This part closes one end of a U-rail slide and holds its screw's thrust bearings. Take x outward from the rail's end face, y from its middle, z from its base.

- Rail: M5 threads at y ±36.5, z 15 and 37. Dowels, 4 mm, stand out 5 mm at y ±38, z 26; allow 0.2 mm float each way, as the nut centres the housing.
- Two 26 × 8 bearings, axis z 31.5, from x 2 to 18. A retainer clamps them from outside: four M4, 27 mm square.
- Motor plate: four M4, 56 (y) × 40 round the axis.
- Buffers: M3 at y ±22.5, z 27.
- A 6.5 mm nipple enters 4 mm at y 17, z 39.
- Cover: underside z 62, M4 at x 6, y ±22; lips from y ±41.5 outward, down to z 58.5, ending at x 12.

Thrust is 3,100 N either way; buffers push outward with 4,500 N. Indoor dust. 1,000 a year.

The housing must hold a bearing pair square to the rail and pass 3,100 N into it. I mill it from C45 flat bar and blacken it. A casting would need the same faces and bores machined anyway.

It is 20 mm thick: a 2 mm shoulder, 16 mm of bearings and 2 mm for the retainer's spigot. The 26 mm seat is bored from outside, down to the shoulder with its 21 mm hole. Inward thrust shears that shoulder at 3,100 / (π × 26 × 2) = 19 MPa. The buffers load each M5 screw with 1,125 N, about 79 MPa.

Dowel holes are 4.4 mm, which gives the 0.2 mm float. The M5 heads sink into counterbores 6.5 mm deep, clear of the motor plate. An 8 mm pocket, 8 deep, clears the nipple. Rebates along the top edges start at y 41 and go down to z 57.5, so the cover rests on the top face and not on its lips.

The model, in FreeCAD:

```python
"""Fixed housing."""

import FreeCAD as App
import Part
from FreeCAD import Vector

RAIL_L = 440
EDGE = 0.5  # broken edges and lead-ins
BOLT_Y = 36.5
BOLT_Z = (15, 37)
DOWEL_Y = 38
DOWEL_Z = 26
DOWEL_SLIP = 4.4
PORT_Y = 17
PORT_Z = 39
AXIS_Z = 31.5
HOUSING_W, HOUSING_BOTTOM, HOUSING_TOP = 85, 0.5, 62
FIXED_T, FLOATING_T = 20, 12
REBATE_Y, REBATE_Z, REBATE_R, FIXED_REBATE_L = 41, 57.5, 2.5, 14.2  # for the cover's lips
BOLT_HOLE = 5.5
BOLT_BORE = 9.5
BOLT_SUNK = 6.5
BEARING_D = 26
SHOULDER_T, SHOULDER_D = 2, 21
FLANGE_HOLES = 27
FLANGE_M = 4
FLANGE_DEEP = 7
MOTOR_HOLES = (56, 40)  # M4, for the motor plate
BUFFER_Y = 22.5
BUFFER_Z = 27
BUFFER_M = 3
BUFFER_DEEP = 6
NIPPLE_POCKET, NIPPLE_POCKET_DEEP = 8, 8  # a grease nipple dips in here when the buffers give
COVER_HOLES, COVER_M, COVER_DEEP = (RAIL_L + FLOATING_T, 44), 4, 7.5
PITCH = {2.5: 0.45, 3: 0.5, 4: 0.7, 5: 0.8, 6: 1}  # ISO coarse threads
TAP_DRILL = {2.5: 2.05, 3: 2.5, 4: 3.3, 5: 4.2, 6: 5}
RUN_OUT = 2.5  # pitches of drilled hole under a blind thread
DOWN = Vector(0, 0, -1)
FORWARD = Vector(1, 0, 0)
BACK = Vector(-1, 0, 0)
SIDES = (-1, 1)


def grid(along, across, at=(0, 0)):
    """The four corners of a hole pattern."""
    return [(at[0] + i * along / 2, at[1] + j * across / 2) for i in SIDES for j in SIDES]


BOLTS = [(s * BOLT_Y, z) for s in SIDES for z in BOLT_Z]
DOWELS = [(s * DOWEL_Y, DOWEL_Z) for s in SIDES]
BUFFERS = [(s * BUFFER_Y, BUFFER_Z) for s in SIDES]


def end_face(x, points):
    """Points (y, z) on the plane across the slide at x."""
    return [Vector(x, y, z) for y, z in points]


def hole(d, depth, points, way):
    """A plain hole from each point."""
    return [Part.makeCylinder(d / 2, depth, p, way) for p in points]


def tapped(m, depth, points, way):
    """A blind thread from each point, with its drilled run-out."""
    return hole(m, depth, points, way) + hole(TAP_DRILL[m], depth + RUN_OUT * PITCH[m], points, way)


def lead_in(d, points, way, size=EDGE):
    """A 45 degree chamfer at the mouth of a hole at each point."""
    return [Part.makeCone(d / 2 + size, d / 2, size, p, way) for p in points]


def housing_plate(thick, rebate):
    """The plate with its rebates and all holes but those bored from outside. The face at x = 0 lies against the rail."""
    w = HOUSING_W / 2
    outline = end_face(0, [
        (-w + EDGE, HOUSING_BOTTOM),
        (w - EDGE, HOUSING_BOTTOM),
        (w, HOUSING_BOTTOM + EDGE),
        (w, HOUSING_TOP),
        (-w, HOUSING_TOP),
        (-w, HOUSING_BOTTOM + EDGE),
    ])
    plate = Part.Face(Part.makePolygon(outline + outline[:1])).extrude(Vector(thick, 0, 0))

    rebate_h = HOUSING_TOP - REBATE_Z
    end_x = rebate - REBATE_R
    for s in SIDES:
        y = s * (REBATE_Y + REBATE_R)
        slot = Part.makeBox(end_x + 1, 2 * REBATE_R, rebate_h, Vector(-1, y - REBATE_R, REBATE_Z))
        slot_end = Part.makeCylinder(REBATE_R, rebate_h, Vector(end_x, y, REBATE_Z))
        plate = plate.cut(slot.fuse(slot_end))

    bolts = end_face(0, BOLTS)
    dowels = end_face(0, DOWELS)
    buffers = end_face(0, BUFFERS)
    port = end_face(0, [(PORT_Y, PORT_Z)])
    cover = [Vector((COVER_HOLES[0] - RAIL_L) / 2, s * COVER_HOLES[1] / 2, HOUSING_TOP) for s in SIDES]
    cuts = hole(BOLT_HOLE, thick, bolts, FORWARD)
    cuts += hole(DOWEL_SLIP, thick, dowels, FORWARD)
    cuts += lead_in(DOWEL_SLIP, dowels, FORWARD, 0.3)
    cuts += tapped(BUFFER_M, BUFFER_DEEP, buffers, FORWARD)
    cuts += hole(NIPPLE_POCKET, NIPPLE_POCKET_DEEP, port, FORWARD)
    cuts += tapped(COVER_M, COVER_DEEP, cover, DOWN)
    for c in cuts:
        plate = plate.cut(c)
    return plate.removeSplitter()


housing = housing_plate(FIXED_T, FIXED_REBATE_L)
axis = end_face(FIXED_T, [(0, AXIS_Z)])
threads = end_face(FIXED_T, grid(FLANGE_HOLES, FLANGE_HOLES, (0, AXIS_Z)) + grid(*MOTOR_HOLES, (0, AXIS_Z)))
bores = hole(SHOULDER_D, FIXED_T, axis, BACK)
bores += hole(BEARING_D, FIXED_T - SHOULDER_T, axis, BACK)  # H7, for two 7000 bearings
bores += lead_in(BEARING_D, axis, BACK, 0.3)
bores += hole(BOLT_BORE, BOLT_SUNK, end_face(FIXED_T, BOLTS), BACK)
bores += tapped(FLANGE_M, FLANGE_DEEP, threads, BACK)
for b in bores:
    housing = housing.cut(b)

result = housing.removeSplitter()
Part.show(result)
```
